Under a robot stands a steel plate on short legs. Two equal skirts, one from each end, close the gap between plate and floor so that dirt and mop water stay out.

- Plate: underside 90 mm above the floor. In plan it is an oblong with round ends of 310 mm radius, their centres 745 mm apart. One end has a notch of 42 mm radius in its middle.
- Legs: the outermost reach 284 mm from the long centre line.
- The skirt is to stand slightly back from the plate's edge, and will be welded to the underside.

It bears no weight, only shoes and mops. The floor is washed often with ordinary cleaners. 2,000 skirts a year.

Mop water would soon get under paint at the floor, so the skirt is bare 304 stainless steel.

Each one is a laser-cut strip, 2 mm thick and 85 mm high, rolled to a U. It has no other bends and needs no shaped tool. The round end has 308 mm outside radius, which sets it 2 mm behind the plate's edge. That ledge hides the weld and keeps shoes off it. Only at the notch does the skirt stand free. It leaves an opening there, 83 mm wide and 38 mm deep, through which dirt would fall in from above. The plate's designer is asked to close it with a flat piece of the same sheet, 110 x 55 mm, with one long side cut to the skirt's inside radius of 306 mm. The piece lies against the plate's underside, laps it by at least 13 mm round the notch, and is welded from above to plate and skirt, all round the opening. As a piece of its own, it leaves the two skirts equal. Inside, 22 mm remain to the nearest legs.

The straight sides are 372 mm long, half the distance between the round ends less 0.5 mm. Two skirts therefore meet in the middle of each long side with a 1 mm gap, which allows for small errors in rolling. Flat, the strip is about π x 307 + 2 x 372 = 1,708 mm long.

The skirt is 5 mm lower than the legs. If it were as high as they are, 90 mm, it would carry the plate on a high spot of the floor, and elsewhere mop water would run under it, as it would through the two 1 mm gaps. Once the plate stands in its place, a bead of silicone sealant closes the 5 mm at the floor and both gaps.

The model, in build123d:

```python
"""Plinth rim. One of the two equal skirts: a strip rolled to a U."""

import math
from build123d import *

def polar(radius, *angles, about=(0, 0)):
    return [(about[0] + radius * math.cos(math.radians(a)), about[1] + radius * math.sin(math.radians(a))) for a in angles]


PLINTH_H = 110
PLINTH_R, PLINTH_ENDS, PLINTH_T, RIM_T = 310, (-470, 275), 20, 2
RIM_GAP = 5  # from the floor, z = 0, so that the rim bears no weight; closed with sealant
ALONG = Plane(origin=(0, 0, 0), x_dir=(1, 0, 0), z_dir=(0, 1, 0))  # sketch x and -z, build toward +y


def hull(discs):
    """The face inside a belt round the circles."""
    if len(discs) == 1:
        return Face(Wire.make_circle(discs[0][2], Plane((*discs[0][:2], 0))))
    discs = list(discs)
    if sum(a[0] * b[1] - b[0] * a[1] for a, b in zip(discs, discs[1:] + discs[:1])) < 0:
        discs.reverse()
    pairs = list(zip(discs, discs[1:] + discs[:1]))
    out = [math.degrees(math.atan2(b[1] - a[1], b[0] - a[0]) - math.acos((a[2] - b[2]) / math.dist(a[:2], b[:2]))) for a, b in pairs]
    edges = []
    for k, (a, b) in enumerate(pairs):
        edges.append(Edge.make_three_point_arc(*polar(a[2], out[k - 1], out[k - 1] + (out[k] - out[k - 1]) % 360 / 2, out[k], about=a)))
        edges.append(Edge.make_line(*polar(a[2], out[k], about=a), *polar(b[2], out[k], about=b)))
    return Face(Wire(edges))


def prism(outline, z0, z1, on=Plane.XY):
    with BuildPart() as body:
        extrude(Pos(0, 0, min(z0, z1)) * (outline if isinstance(outline, Face) else hull(outline)), abs(z1 - z0), dir=(0, 0, 1))
    return on.location * body.part


def cut(*shapes):
    add(list(shapes), mode=Mode.SUBTRACT)


r, leg = PLINTH_R - 2, (PLINTH_ENDS[1] - PLINTH_ENDS[0]) / 2 - 0.5
with BuildPart() as rim:
    add(prism([(0, 0, r), (0, -2 * leg, r)], RIM_GAP, PLINTH_H - PLINTH_T))
    cut(prism([(0, 0, r - RIM_T), (0, -2 * leg, r - RIM_T)], 0, PLINTH_H))
    split(bisect_by=ALONG.offset(-leg), keep=Keep.TOP)

result = rim.part
```
